Each time a rotary axis unit is put back on its mill table, its spindle must come to lie parallel to the T-slots without being clocked in. Please design the piece that does this.

It sits in a groove along the middle of the unit's underside, 10.02 wide, 4 deep and 70 long, open at both ends. The aluminium above the groove can be tapped up to 10 deep, except in its rearmost 6. Below, the piece enters a table slot 10 wide. It must stay on the unit when that is lifted off, and nothing may stand out below it. Two M8 bolts elsewhere hold the unit down and take the cutting forces, so this piece only locates. Coolant and chips lie in the slot. We need one.

A standard size does the job: drawn key steel, 10 × 8 in C45. Its drawn flanks are already accurate enough to locate, so they stay untouched and the bar is only sawn to length, drilled and chamfered.

Half of the 8 height sits in the groove and half in the table's slot. A length of 60 uses most of the 70 groove, because a long key holds the angle better: even if it lay skewed across the nominal 0.02 of play, the error would be 0.02 / 60, or 0.02°. Holding it against one flank while it is screwed down removes even that.

Two M4 screws, 36 apart, hold it. Their heads lie in counterbores 7.5 across and 4.2 deep, so they end 0.2 below the surface. That leaves 3.8 of steel under each head. The lower edges have 0.5 chamfers, which help the key into the slot.

The model, in build123d:

```python
"""Table key. Fits a T-slot of 10; z = 0 lies in the body's groove."""

from build123d import *

LEAD_IN = 0.5
KEY_W, KEY_H, KEY_L = 10, 8, 60
KEY_SCREW_PITCH = 36
KEY_CBORE_D, KEY_CBORE_DEPTH = 7.5, 4.2
CLEAR = {3: 3.4, 4: 4.5, 5: 5.5}
UP = (Align.CENTER, Align.CENTER, Align.MIN)

with BuildPart() as key:
    Box(KEY_L, KEY_W, KEY_H, align=UP)
    chamfer(key.faces().sort_by(Axis.Z)[-1].edges(), LEAD_IN)
    with Locations((0, 0, KEY_H)), GridLocations(KEY_SCREW_PITCH, 0, 2, 1):
        CounterBoreHole(CLEAR[4] / 2, KEY_CBORE_D / 2, KEY_CBORE_DEPTH)

result = key.part
```
